- Job: keeps a delivery robot's battery from sliding out to the rear, and comes off when the battery is changed.
- Datum: top face of the 4 mm steel base plate, and the battery's rear face.
- Battery: 5 kg, 160 mm wide, underside 4.5 mm above the plate, lower edges rounded to 5 mm. It needs about 1 mm of play.
- Base plate: two 4.5 mm holes, 40 mm apart about the battery's centre line, 20 mm behind its rear face. They are reached from below only.
- Behind: a contact block begins 54 mm behind the battery.
- Load: 150 N rearward, a 3 g knock when the robot backs into a wall.
- Dry indoor air inside the base.
- 300 a year.

The pack only has to be blocked, so a plain angle will do: 3 mm S235, 60 mm wide, with both legs 28 mm. It is laser-cut, folded once and zinc plated.

The upright leg stands 1 mm behind the pack and overlaps its rear face by 23.5 mm, well above the rounded lower edge. A 150 N knock on the top edge has a lever of 26.5 mm to the foot's middle. At the screw holes 52 mm of width is left: 150 x 26.5 / (52 x 3² / 6) = 51 MPa, far below yield.

The screws can only come from below, so the foot itself is tapped M4 at the two holes. No loose nut has to be held inside the base. The knock tips the foot about its rear edge, 9 mm behind the screws: 150 x 28 / 9 = 467 N, light for two M4 threads. The upper corners are rounded to 5 mm.

The part in OpenSCAD (millimetres):

```openscad
// Battery stop. It stands on the base plate at z = 0, and y runs to the rear from its front face, 1 mm behind the battery.
//
// BATTERY_Y, BATTERY_STOP_Y and BATTERY_SCREW_SPOTS count from the robot's middle instead.

$fn = 96;
eps = 0.01;

BATTERY = [160, 260, 90];
BATTERY_Y = 60;
BATTERY_STOP = [60, 28, 3];  // width, legs and thickness
BATTERY_STOP_Y = BATTERY_Y + BATTERY[1] / 2 + 1;
BATTERY_SCREW_SPOTS = [for (s = [1, -1]) [s * 20, BATTERY_STOP_Y + 19]];

width = BATTERY_STOP[0];
leg = BATTERY_STOP[1];
t = BATTERY_STOP[2];
corner_r = 5;

// A square from the origin, oversized at its far sides, with the corner at the origin rounded.
module rounded_corner(size, r) {
    offset(r = r) translate([r, r]) square(size);
}

// The section of a sheet with two equal legs, folded at an inner radius of one thickness.
module folded(leg, t) {
    difference() {
        intersection() {
            square(leg);
            rounded_corner(leg, 2 * t);
        }
        translate([t, t]) rounded_corner(leg, t);
    }
}

// The stop seen from the front, with its upper corners rounded; it runs on below the base plate.
module front_outline() {
    offset(r = corner_r)
        translate([-width / 2 + corner_r, -2 * corner_r])
            square([width - 2 * corner_r, leg + corner_r]);
}

difference() {
    intersection() {
        rotate([90, 0, 90])
            linear_extrude(width + 2 * eps, center = true)
                folded(leg, t);
        translate([0, leg + eps, 0])
            rotate([90, 0, 0])
                linear_extrude(leg + 2 * eps)
                    front_outline();
    }
    for (spot = BATTERY_SCREW_SPOTS)
        translate([spot[0], spot[1] - BATTERY_STOP_Y, -eps])
            cylinder(h = t + 2 * eps, d = 4);
}
```
